Control arm for a micro servo, one in each of 50,000 packs a year. Take the end of the output shaft as zero height.

The shaft has a 40-tooth spline, module 0.11, 4.62 mm across the tips, reaching 2.2 mm down from its end. An M2 x 4 pan-head screw, head 3.5 x 0.8 mm, goes into its threaded end. The housing's top lies 3.7 mm down; a 2.5 mm boss 6 mm from the axis rises to 2.8 mm down. Nothing may stand more than 4 mm above the shaft's end.

Pushrods are 0.9 mm wire. The shortest lever should be 8 mm or less, the longest 17 mm or more, with steps between. Stall torque is 0.17 N m. Users push the arm on by hand and move it tooth by tooth to set neutral.

Six 1.0 mm holes start 7.2 mm from the axis and step by 2.45 mm out to 19.45 mm, which covers the levers asked for.

PA6 is tough enough to be pushed on and off a fine spline, and moulding forms the socket's teeth at no extra step. At stall the spline passes 170 / 2.2 = 77 N, spread over 40 teeth. In the outer hole the load is 8.7 N; beside the hub the arm is about 4.9 mm wide and 1.2 mm thick, and bends at 8.7 x 16.1 / 4.8 = 29 MPa.

The hub is 6.7 mm across and 3.8 mm high, and tops out 1.7 mm above the shaft's end. The arm is level with that top, so it swings over the boss. The screw's head sinks into a 0.9 mm recess. The socket is 2.1 mm deep, with a countersunk mouth of 5.0 mm that centres it on the shaft.

CAD program (CadQuery, mm):

```python
"""Horn. z = 0 is the face that the screw enters; the hub reaches down over the spline."""

import math
import cadquery as cq

DRAFT = 0.5
BOSS_R = 0.3

PRESSURE_ANGLE = 20
EDGE = 0.1
SPLINE_MODULE, SPLINE_TEETH = 0.11, 40
LEAD_IN = 0.3
HUB_D, HUB_H, ARM_T, ARM_REACH, ARM_ROOT_W, ARM_TIP_W, ARM_TIP_R, ARM_BLEND_R = 6.7, 3.8, 1.2, 21.4, 5.2, 3.4, 1.4, 1.5
HORN_HOLES, HORN_HOLE_D, HORN_HOLE_FIRST, HORN_HOLE_PITCH = 6, 1.0, 7.2, 2.45
HORN_RECESS_D, HORN_RECESS_H, HORN_CLEAR_D = 3.9, 0.9, 2.1
HORN_SOCKET_H, HORN_SOCKET_PLAY, HORN_MOUTH_D = 2.1, 0.02, 5.0


def polar(r, angle):
    return r * math.cos(angle), r * math.sin(angle)


def gear_outline(workplane, module, teeth, thicker=0.0):
    """Involute teeth, the first of them on +X. Each tooth is thicker by the given amount at the pitch circle."""
    alpha = math.radians(PRESSURE_ANGLE)
    base = module * teeth / 2 * math.cos(alpha)
    root, tip = module * (teeth - 2.5) / 2, module * (teeth + 2) / 2
    thickness = module * math.pi / 2 + thicker
    pitch = 2 * math.pi / teeth

    def involute(a):
        return math.tan(a) - a

    def half(r):
        return thickness / (module * teeth) + involute(alpha) - involute(math.acos(min(base / r, 1)))

    foot = max(base, root)
    middle = (foot + tip) / 2
    outline = workplane.moveTo(*polar(root, -half(root)))
    for k in range(teeth):
        a = k * pitch
        if root < foot:
            outline = outline.lineTo(*polar(foot, a - half(foot)))
        outline = (
            outline.threePointArc(polar(middle, a - half(middle)), polar(tip, a - half(tip)))
            .threePointArc(polar(tip, a), polar(tip, a + half(tip)))
            .threePointArc(polar(middle, a + half(middle)), polar(foot, a + half(foot)))
        )
        if root < foot:
            outline = outline.lineTo(*polar(root, a + half(root)))
        outline = outline.threePointArc(polar(root, a + pitch / 2), polar(root, a + pitch - half(root)))
    return outline.close()


arm = (
    cq.Sketch()
    .polygon([
        (0, -ARM_ROOT_W / 2),
        (ARM_REACH, -ARM_TIP_W / 2),
        (ARM_REACH, ARM_TIP_W / 2),
        (0, ARM_ROOT_W / 2),
        (0, -ARM_ROOT_W / 2),
    ])
    .vertices(">X")
    .fillet(ARM_TIP_R)
    .reset()
    .circle(HUB_D / 2 - EDGE / 2)
    .clean()
    .reset()
    .vertices("<X")
    .fillet(ARM_BLEND_R)
    .reset()
    .push([(HORN_HOLE_FIRST + k * HORN_HOLE_PITCH, 0) for k in range(HORN_HOLES)])
    .circle(HORN_HOLE_D / 2, mode="s")
    .reset()
)

hub = (
    cq.Workplane("XY")
    .circle(HUB_D / 2)
    .extrude(-HUB_H, taper=DRAFT)
    .faces("<Z")
    .edges()
    .fillet(BOSS_R)
)

horn = (
    cq.Workplane("XY")
    .placeSketch(arm)
    .extrude(-ARM_T)
    .union(hub)
    .pushPoints([(0, 0)])
    .cboreHole(HORN_CLEAR_D, HORN_RECESS_D, HORN_RECESS_H, HUB_H)
)

# Socket for the 40-tooth spline, with a countersunk mouth that centres it
socket = gear_outline(
    cq.Workplane("XY", origin=(0, 0, -HUB_H)), SPLINE_MODULE, SPLINE_TEETH, thicker=HORN_SOCKET_PLAY
).extrude(HORN_SOCKET_H)
mouth = cq.Solid.makeCone(
    HORN_MOUTH_D / 2, HORN_MOUTH_D / 2 - 2 * LEAD_IN, 2 * LEAD_IN, pnt=cq.Vector(0, 0, -HUB_H)
)

result = horn.cut(socket).cut(cq.Workplane(obj=mouth))
```
